Two cross members carry the 60 kg battery of a tracked field robot; this is one of them. It is welded between the inner faces of two side rails, 500 mm apart and 40 mm high, and its top and underside lie level with theirs. The battery's 3 mm tray rests on top. M6 cap screws hold tray and battery strap 234 mm to either side of the middle; their nuts sit above the tray, so the screws must go in and be tightened from below. A 3 mm belly plate lies against the underside; below each screw it has a 14 mm hole, closed by a rubber plug whose 16 mm lip reaches 3 mm up into the member. Ruts shake the battery with up to 3 g. The shop needs 40 a year.

Level with 40 mm rails above and below means a 40 mm section, so I saw it from 40 × 40 × 3 mm square tube in S235, which welds to the rails without preparation.

Half the battery at 3 g is 883 N. Taken as a point load in the middle of a 500 mm span, it gives 110 N m and about 24 MPa, so the wall is ample.

The screws decide the holes. A screw through the full 40 mm would squeeze the tube, so its head goes inside and bears on the top wall. That wall has a 6.6 mm hole, and the bottom wall an 18 mm one that passes the 10 mm head and its key, and leaves 1 mm all round the plug's 16 mm lip. These larger holes are centred 16 mm from the welded ends, away from the middle of the span. Powder coating follows once the frame is welded.

CAD program (CadQuery, mm):

```python
"""Bearer. The battery slides in on two of them, and is screwed down from below."""

import cadquery as cq

LEFT, RIGHT = -1, 1
SIDES = (LEFT, RIGHT)
CLEAR = {3: 3.4, 4: 4.5, 5: 5.5, 6: 6.6, 8: 9, 10: 11, 12: 13.5, 16: 17.5}  # clearance holes
TUBE, TUBE_WALL = 40, 3
CHASSIS_Y = 290
STRAP_SCREW_Y = 234
PLUG_HOLE = 14


def square_tube(size, wall, length):
    inner = size - 2 * wall
    bore = cq.Workplane("XY").box(length, inner, inner).edges("|X").fillet(wall)
    return cq.Workplane("XY").box(length, size, size).edges("|X").fillet(2 * wall).cut(bore)


CROSS_L = 2 * (CHASSIS_Y - TUBE)
WIDE_TAPS = [s * STRAP_SCREW_Y for s in SIDES]

BEARER_HOLES = [(CLEAR[6], TUBE), (PLUG_HOLE + 4, TUBE_WALL)]
length = CROSS_L

tube = square_tube(TUBE, TUBE_WALL, length)
for d, depth in BEARER_HOLES:
    tube = tube.cut(
        cq.Workplane("XY", origin=(0, 0, -TUBE / 2))
        .pushPoints([(x, 0) for x in WIDE_TAPS])
        .circle(d / 2)
        .extrude(depth)
    )

result = tube
```
